Design the piston for a double-acting 16 mm cylinder at up to 7 bar. It carries a 16 × 9 × 2.1 mm rubber seal and, in front, a ring magnet 15 × 10 × 3 mm that works switches outside the tube; a separate flat cap covers the magnet. On its rear face goes a rubber cushion, 14 mm outside, 7.2 mm inside and 1.5 mm thick, that stops the opening stroke. It sits on the rod's 4 mm stem, sealed there by a 4 × 1 O-ring, under an M4 locknut 7 mm across flats. Whatever stands behind the cushion must enter a 9.5 mm pocket. Side loads are taken elsewhere. The yearly quantity is 5,000.

All features are round, so the piston is turned from C360 brass, which cuts freely and does not disturb the magnet's field.

With no side load it needs no wear band. Two 1.4 mm lands at 15.85 mm flank a 2.5 mm groove with a 9 mm root, which gives the 2.1 mm seal room to move. Lands, groove and bore are cut in one chucking, so they run true to each other.

In front, a 9.9 mm boss centres the magnet. It is 3.1 mm long, so the cap bears on the boss and not on the magnet. A 5.6 mm seat in the boss squeezes the O-ring's 1 mm cord into 0.8 mm and closes the leak along the stem.

At the rear the cushion stretches over an 8.6 mm collar and snaps onto a 7.4 mm neck, so it needs no glue. The collar is 0.9 mm long, serves as the nut's seat and fits the 9.5 mm pocket.

The part in OpenSCAD (millimetres):

```openscad
// Piston.

$fn = 96;

BORE = 16;
BREAK = 0.3;
PISTON_D = BORE - 0.15;
PISTON_LAND = 1.4;
PISTON_ROOT = 9;
PISTON_GROOVE_W = 2.5;
MAGNET_BORE = 10;
MAGNET_SEAT_L = 3.1;
STEM_HOLE = 4.1;
STEM_RING_SEAT_D = 5.6;
STEM_RING_SEAT_L = 1.4;
CUSHION_T = 1.5;
// the cushion is stretched over a collar onto the piston's neck
NECK_D = 7.4;
COLLAR_D = 8.6;
COLLAR_L = 0.9;
NECK_X = MAGNET_SEAT_L + 2 * PISTON_LAND + PISTON_GROOVE_W;
PISTON_L = NECK_X + CUSHION_T + COLLAR_L;

MAGNET_SEAT_D = MAGNET_BORE - 0.1;

// The [radius, x] corners of the turned outline, grooves included.
PISTON_OUTSIDE = [
    [MAGNET_SEAT_D / 2 - BREAK, 0],
    [MAGNET_SEAT_D / 2, BREAK],
    [MAGNET_SEAT_D / 2, MAGNET_SEAT_L],
    [PISTON_D / 2 - BREAK, MAGNET_SEAT_L],
    [PISTON_D / 2, MAGNET_SEAT_L + BREAK],
    // piston groove
    [PISTON_D / 2, MAGNET_SEAT_L + PISTON_LAND],
    [PISTON_ROOT / 2, MAGNET_SEAT_L + PISTON_LAND],
    [PISTON_ROOT / 2, NECK_X - PISTON_LAND],
    [PISTON_D / 2, NECK_X - PISTON_LAND],
    [PISTON_D / 2, NECK_X - BREAK],
    [PISTON_D / 2 - BREAK, NECK_X],
    // cushion groove
    [NECK_D / 2, NECK_X],
    [NECK_D / 2, NECK_X + CUSHION_T],
    [COLLAR_D / 2, NECK_X + CUSHION_T],
    [COLLAR_D / 2, PISTON_L - BREAK],
    [COLLAR_D / 2 - BREAK, PISTON_L]
];

// The [radius, x] corners of the bore, from the collar back to the magnet seat.
PISTON_INSIDE = [
    [STEM_HOLE / 2 + BREAK, PISTON_L],
    [STEM_HOLE / 2, PISTON_L - BREAK],
    [STEM_HOLE / 2, STEM_RING_SEAT_L],
    [STEM_RING_SEAT_D / 2, STEM_RING_SEAT_L],
    [STEM_RING_SEAT_D / 2, BREAK],
    [STEM_RING_SEAT_D / 2 + BREAK, 0]
];

module piston() {
    rotate([0, 90, 0])
        rotate_extrude()
            polygon(concat(PISTON_OUTSIDE, PISTON_INSIDE));
}

piston();
```
